Two fork sensors tell a wafer robot where its lift stands. This part rides on the lift's yoke and breaks their beams.
- Datum: x 0 is the yoke's side face, y 0 its front edge (y rearward), z 0 its underside with the lift down, mm.
- The side face is 10 high and has M3 threads at y 4 and 11, z 5. A rounded inside corner begins at y 14.8.
- Both sensor slots are 3.2 wide with their middle at x 0.5. They are open from y −3.7 to their floor at y −11.3.
- Home beam, z 173: must break at a lift of 165 and stay broken up to the stop at 170. Home needs ±1 of adjustment.
- Down beam, z 20.75: must be broken at lifts of 20 and 23, where a wafer is set down or picked up, and open between them.
- No load but its own weight; speed 150 mm/s.
- ISO class 3 room. Make 100 a year.

One sensor has to mark two heights only 3 mm apart, so the flag has two fingers with a gap of 1.5 mm. At a lift of 20 mm the upper finger covers the down beam by 0.75 mm, at 23 mm the lower one does by the same amount, and between them the gap lets the light through.

The upper finger's top edge is at z 8 and reaches the home beam at 165 mm. It is 8 mm high, so the beam stays broken over the last 5 mm to the stop.

The flag is laser cut from 1 mm stainless 304 sheet, left flat and blackened. In the 3.2 mm slot it has 1.1 mm on each side. The fingers are 9.5 mm long and end 1.8 mm short of the slot's floor.

Two upright slots for the M3 screws give the ±1 mm for setting home. They shift both fingers alike, and the robot counts its lift from home, so the count shifts with them. With the flag set 1 mm high, a counted 20 mm is really 19 mm, and the upper finger's lower edge is at 19 + 1 = 20 mm; with it 1 mm low, a counted 23 mm is really 24 mm, and the lower finger's top edge is at 24 − 1 − 1.5 = 21.5 mm. Either way the down beam at 20.75 mm stays covered by 0.75 mm. The body ends at y 14.5, just before the yoke's rounded corner.

The part in CadQuery (millimetres):

```python
"""Double flag."""

import cadquery as cq

CLEARANCE = {2: 2.4, 3: 3.4, 4: 4.5, 5: 5.5}
YOKE_T = 10
FLAG_W, FLAG_SCREW_Y, FLAG_SPAN = 14.5, 7.5, 7
FLAG_T, FLAG_TIP, FLAG_FINGER, FLAG_GAP, FLAG_SET = 1, 9.5, 8, 1.5, 2
FLAG_SCREW_M = 3

low = -FLAG_GAP - FLAG_FINGER
result = (
    cq.Workplane("YZ")
    .polyline([
        (-FLAG_TIP, low),
        (FLAG_W, low),
        (FLAG_W, YOKE_T),
        (0, YOKE_T),
        (0, FLAG_FINGER),
        (-FLAG_TIP, FLAG_FINGER),
        (-FLAG_TIP, 0),
        (0, 0),
        (0, -FLAG_GAP),
        (-FLAG_TIP, -FLAG_GAP),
    ])
    .close()
    .pushPoints([(FLAG_SCREW_Y + side * FLAG_SPAN / 2, YOKE_T / 2) for side in (-1, 1)])  # home is set in these slots
    .slot2D(FLAG_SET + CLEARANCE[FLAG_SCREW_M], CLEARANCE[FLAG_SCREW_M], 90)
    .extrude(FLAG_T)
)
```
